We need a tyre for the driven front wheels of a robotic mower that climbs wet grass slopes of 35°. There are two per mower, so 40,000 a year.

The plastic rim has a seat of radius 96.9 mm. Measured inward from the wheel's outer face, a bead of radius 98.4 covers the first 9 mm, and a flange of radius 101.4 begins at 51 mm. Between them, four ribs across the seat, 5 mm wide and 1.3 high, are there to drive the tyre.

The wheel's axis runs 115 mm above the lawn, and nothing on the wheel may pass a radius of 119. Each wheel carries about 50 N and drives with 6 Nm, 15 at peak. Assembly is by hand, and the tyre must come off again when worn.

On wet grass the tread has to bite, so the band carries tall lugs: four rows of sixteen, the middle rows standing 11.5 mm over it and the outer ones 9. The outer rows are offset by half a pitch, so there is always a lug coming to the ground. Each lug is 4 x 5 mm at its tip and widens toward the band, to about 14 x 11 in the middle rows, which keeps it from folding under drive.

No glue is needed. The bore is moulded 2.1% small, so the tyre is stretched over the bead and then grips the seat between bead and flange. Slots take the rim's four ribs. At 15 Nm each rib presses with 15 / 0.098 / 4 = 38 N on 55 mm², or 0.7 MPa, which rubber bears easily.

EPDM stands sun and rain. The mould's outside opens in four segments, which strip off the lugs.

CAD program (CadQuery, mm):

```python
"""Tyre. Its bore is drawn free: it is stretched over the bead, and lies between that and the flange."""

import math
import cadquery as cq

ROOT = 0.8
RIM_R, TYRE_R, TYRE_WIDTH, STRETCH = 98.4, 103.5, 51, 0.021
SEAT_R, BEAD, TYRE_KEYS = 96.9, 9, 4  # the tyre's seat, and the width of the bead that keeps it on
LUGS, LUG_ROWS = 16, [(-7, 112.5, 0.5), (-19, 115, 0), (-32, 115, 0), (-44, 112.5, 0.5)]  # z, tip radius, share of a pitch
LUG_TIP, LUG_DRAFT = (4, 5), (23.5, 15)  # round the wheel, and across it


def tan(degrees):
    return math.tan(math.radians(degrees))


def patch(size, radius):
    return cq.Sketch().rect(*size).vertices().fillet(radius)


def tyre_keys():
    """Ribs on the rim that drive the tyre."""
    x0, x1 = SEAT_R - 2.4, RIM_R - 0.2
    return (
        cq.Workplane("XY", origin=(0, 0, -TYRE_WIDTH))
        .polarArray((x0 + x1) / 2, 0, 360, TYRE_KEYS)
        .box(x1 - x0, 5, TYRE_WIDTH - BEAD, centered=(True, True, False))
    )


def lug(z, tip):
    root = TYRE_R - 2
    foot = [size + 2 * (tip - root) * tan(draft) for size, draft in zip(LUG_TIP, LUG_DRAFT)]
    top = patch(LUG_TIP, 1.2).moved(cq.Location((0, 0, tip - 0.02 - root)))
    return cq.Workplane("YZ", origin=(root, 0, z)).placeSketch(patch(foot, 3), top).loft(ruled=True)


bore, rebate = (r * (1 - STRETCH) for r in (SEAT_R, RIM_R))
tyre = (
    cq.Workplane("XZ")
    .polyline([(bore + 0.5, -TYRE_WIDTH), (TYRE_R, -TYRE_WIDTH), (TYRE_R, 0), (rebate + 0.1, 0), (rebate, -BEAD), (bore, -BEAD)])
    .close()
    .revolve(360, (0, 0), (0, 1))
    .faces("<Z").edges(cq.selectors.RadiusNthSelector(0)).fillet(ROOT)
    .edges(cq.selectors.RadiusNthSelector(-1)).fillet(1)
)
for z, tip, shift in LUG_ROWS:
    one = lug(z, tip).val()
    row = cq.Workplane("XY").polarArray(0, shift * 360 / LUGS, 360, LUGS).eachpoint(lambda loc: one.moved(loc))
    tyre = tyre.union(row)
tyre = tyre.cut(tyre_keys())

result = tyre
```
